- Keeps a bundle of five leads off a fast hollow shaft in a robot's roll joint.
- Datum: the reducer's output face, on the roll axis; the part is fixed here and turns slowly with it.
- Fixing points: three M3 threads on Ø33.
- The reducer's bore is Ø21. Its shaft turns inside at up to 4,600 rpm, from 8.5 to 60 mm behind the datum.
- A pulley is screwed to the shaft's end; its screw heads reach 66.5 mm, and inward to Ø20.
- The bundle lies within a 14 mm circle, and twists by ±190°.
- Room ahead of the datum: Ø66.
- Some grease may be present. Quantity: 200 a year.

The leads rub and twist inside while steel spins outside, so the tube should be slippery and harmless to cable jackets. Acetal is both, and it turns cleanly from rod; 200 a year don't justify a mould.

The 21 mm bore is shared out like this: Ø18.5 outside leaves 1.25 mm all round to the shaft, and Ø16 inside leaves 1 mm round the bundle. The wall between is 1.25 mm. The tightest place is at the pulley's screw heads, which stand 0.5 mm into the bore and leave 0.75 mm to the tube. The flange's 3.4 mm holes let the tube sit up to 0.2 mm off centre, so at least 0.55 mm remains there.

The tube runs 68 mm from the datum, so it ends 1.5 mm past the pulley's screw heads and no lead can touch them. A Ø42 flange, 3 mm thick, takes the three M3 screws. The flange end has a 1 mm chamfer at the bore and the far end 0.5 mm, so the leads don't bear on a sharp edge.

The part in build123d (millimetres):

```python
"""Cable liner."""

import math
from build123d import *

CLEAR = {3: 3.4, 4: 4.5, 5: 5.5}
LEAD_IN = 0.5
LINER_D, LINER_BORE, LINER_L, LINER_FLANGE_D, LINER_FLANGE_T, LINER_PCD = 18.5, 16, 68, 42, 3, 33
UNDER = (Align.CENTER, Align.CENTER, Align.MAX)


def circle_of(pcd, count, start=0):
    """Points evenly spaced on a pitch circle."""
    return [at_angle(pcd, start + 360 * k / count) for k in range(count)]


def at_angle(pcd, angle):
    return (pcd / 2 * math.cos(math.radians(angle)), pcd / 2 * math.sin(math.radians(angle)))


r, inside, flange = LINER_D / 2, LINER_BORE / 2, LINER_FLANGE_D / 2
with BuildPart() as liner:
    with BuildSketch(Plane.XZ):
        Polygon((inside + 1, -LINER_FLANGE_T), (flange, -LINER_FLANGE_T), (flange, 0), (r, 0), (r, LINER_L - LEAD_IN), (r - LEAD_IN, LINER_L), (inside + LEAD_IN, LINER_L),
                (inside, LINER_L - LEAD_IN), (inside, 1 - LINER_FLANGE_T), align=None)
    revolve(axis=Axis.Z)
    with Locations(*circle_of(LINER_PCD, 3)):
        Cylinder(CLEAR[3] / 2, LINER_FLANGE_T, align=UNDER, mode=Mode.SUBTRACT)

result = liner.part
```
